Under a toothed roller that drives 1.75 mm filament, this part leads the filament into a tube and carries the pressure lever's spring. Datum: motor axis on the mounting face, y up, z away from the motor, mm.
- Two M3 motor screws at (±15.5, −15.5) hold it.
- The roller is 11 across; the idler's lower edge is at y = −5. Filament runs down at x = −6.4, z = 8, and curls as it comes off the spool. It must thread itself blind.
- Below, a push fitting with an M6 thread, 4.5 long, in line with the filament.
- The spring is 8 across and 18.5 long when fitted, on an upright axis at x = 22, z = 6. Its top presses the lever at y = 10.5 with 25 N.
- An M4 screw inside the spring, set from below, stops the lever.
- The motor pushes filament with up to 73 N.
- 200 a year.

Two upright bores and two cross holes must line up with the roller, so I mill one block of 6061 and drill it in a jig.

The spring's length puts the top face at y = −8, which clears the roller by 2.5 mm and the idler by 3 mm. The block is 49 mm long and 16 mm high. It reaches to x = 28, so that the spring has metal under its whole width. At 13 mm thick it contains the filament's 8 mm mouth with 1 mm to spare.

That mouth is a 60° cone down to a 2.2 mm bore, so a curled end slides in without being seen. Below it the M6 thread is 5.5 mm deep. Drill and cone leave about 1.6 mm of narrow bore between them, so there is little length in which filament can rub.

The M4 hole is threaded right through on the spring's axis. The stop screw is set from below and also keeps the spring in place.

The part in build123d (millimetres):

```python
"""Feeder body. Guides the filament from the roller into the tube's fitting, and seats the spring round the lever's stop screw."""

from math import radians, tan
from build123d import *

FUNNEL = 30
NEMA_HOLES = 31
STEEL_T = 3
FILAMENT_R = 143
FILAMENT_D = 1.75
ROLLER_D = 11
FEEDER_T = 11
FEEDER_R = FILAMENT_R + (FILAMENT_D + ROLLER_D) / 2
FILAMENT_X = FILAMENT_R - FEEDER_R
LEVER_T = 10
LEVER_FACE = 7
BODY_X, BODY_Y, BODY_T, BODY_TOP = (-21, 28), -24, 13, -8
SPRING_X = 22
STOP_SCREW = (4, 40)
PITCH = {3: 0.5, 4: 0.7, 5: 0.8, 6: 1, 8: 1}
CLEAR = {2: 2.4, 3: 3.4, 4: 4.5, 5: 5.5}
BOTH = (-1, 1)


def facing(origin, way, x_dir=None):
    return Plane(origin=origin, x_dir=x_dir, z_dir=way).location


NEMA_SCREWS = [(s * NEMA_HOLES / 2, k * NEMA_HOLES / 2) for k in BOTH for s in BOTH]


def half_section(*points):
    """An outline of (radius, z) to revolve about z."""
    with BuildSketch(Plane.XZ) as section:
        with BuildLine():
            Polyline(*points, close=True)
        make_face()
    return section.sketch


def drilled_depth(size, depth):
    return depth + 3 * PITCH[size]


def tapped_hole(size, depth):
    """A blind tapped hole from z = 0 downward, with the core drill's run-out and point."""
    core, deep = (size - PITCH[size]) / 2, drilled_depth(size, depth)
    with BuildPart() as hole:
        revolve(half_section((0, 0), (size / 2, 0), (size / 2, -depth), (core, -depth), (core, -deep), (0, -deep - core / tan(radians(59)))), Axis.Z)
    return hole.part


FILAMENT_H, FITTING_TAP, GUIDE_D, GUIDE_MOUTH = FEEDER_T - STEEL_T, 5.5, 2.2, 8
SPRING_H = FILAMENT_H - LEVER_FACE + LEVER_T / 2


def body_outline():
    with BuildSketch() as outline:
        with Locations((BODY_X[0], BODY_Y)):
            RectangleRounded(BODY_X[1] - BODY_X[0], BODY_TOP - BODY_Y, 2, align=Align.MIN)
    return outline.sketch


fitting = tapped_hole(6, FITTING_TAP)
with BuildPart() as body:
    extrude(body_outline(), BODY_T)
    with Locations(*NEMA_SCREWS[:2]):
        Hole(CLEAR[3] / 2)
    with Locations(facing((FILAMENT_X, BODY_Y, FILAMENT_H), (0, -1, 0))):
        add(fitting, mode=Mode.SUBTRACT)
    with Locations(facing((FILAMENT_X, BODY_TOP, FILAMENT_H), (0, 1, 0))):
        CounterSinkHole(GUIDE_D / 2, GUIDE_MOUTH / 2, counter_sink_angle=2 * FUNNEL)
    with Locations(facing((SPRING_X, BODY_TOP, SPRING_H), (0, 1, 0))):
        Hole(STOP_SCREW[0] / 2)

result = body.part
```
